This adapter joins a sack gripper to a robot's tool flange. The datum is the flange's axis and lower face.
- Flange: ISO 9409-1-125-6-M10, with six M10 threads on a 125 mm circle, a 10 mm dowel on the same circle and an 80 mm centring recess.
- Eight screw heads stand in the recess and end 4 mm inside the flange's face.
- The gripper hangs from two bars by four M8 screws that come from below, at ±18 mm along the line from the axis to the dowel and ±82 mm across it.
- The bars hold the gripper's frame 16 mm below the adapter.
- Flange load is 120 kg in all, doubled when the arm moves. The adapter's weight counts against it.
- 200 a year.

Every kilogram here is lost to the sack, so the plate is 6061-T6. It weighs about a third of what steel would. It is turned from a sawn disc, because the centring spigot has to be round and true to the face, and then drilled.

The spigot is 79.94 mm across, a close fit in the recess, and only 3 mm high, so it stops 1 mm short of the screw heads. The outside is 200 mm, which leaves about 12 mm of metal beyond the M8 threads.

Those threads go through the full 12 mm thickness. With the load doubled and hung centrally, 2.4 kN over four screws is 0.6 kN each, little for 12 mm of thread in aluminium. The M10 heads hang below the plate, where the 16 mm gap takes their 10 mm. A 50 mm hole in the middle saves a little more weight.

The part in CadQuery (millimetres):

```python
"""Gripper mount."""

import cadquery as cq

CLEAR = {3: 3.4, 4: 4.5, 5: 5.5, 6: 6.6, 8: 9, 10: 11, 12: 13.5, 16: 17.5, 20: 22}
PILOT_PLAY = 0.06
DOWEL_D = 10
FLANGE_PILOT = 80
FLANGE_BOLTS = dict(n=6, pcd=125, m=10, start=30)
MOUNT_D, MOUNT_T, MOUNT_PILOT_H = 200, 12, 3
RISER_Y = 82
RISER_SCREW = 18

RISER_HOLES = [(a * RISER_SCREW, b * RISER_Y) for a in (-1, 1) for b in (-1, 1)]

FLANGE_DOWEL = (FLANGE_BOLTS["pcd"] / 2, 0)
MOUNT_EYE = 50

mount = (
    cq.Workplane("XY")
    .circle(MOUNT_D / 2)
    .extrude(-MOUNT_T)
    .edges("%CIRCLE")
    .chamfer(1)
    .faces(">Z")
    .workplane()
    .circle((FLANGE_PILOT - PILOT_PLAY) / 2)
    .extrude(MOUNT_PILOT_H)
    .faces(">Z")
    .edges()
    .chamfer(0.5)
    .faces(">Z")
    .workplane()
    .hole(MOUNT_EYE)
)

mount = (
    mount.copyWorkplane(cq.Workplane("XY"))
    .polarArray(FLANGE_BOLTS["pcd"] / 2, FLANGE_BOLTS["start"], 360, FLANGE_BOLTS["n"])
    .hole(CLEAR[FLANGE_BOLTS["m"]])
    .pushPoints([FLANGE_DOWEL])
    .cskHole(DOWEL_D, DOWEL_D + 2 * 0.5, 90)
    .pushPoints(RISER_HOLES)
    .hole(8)
)

result = mount
```
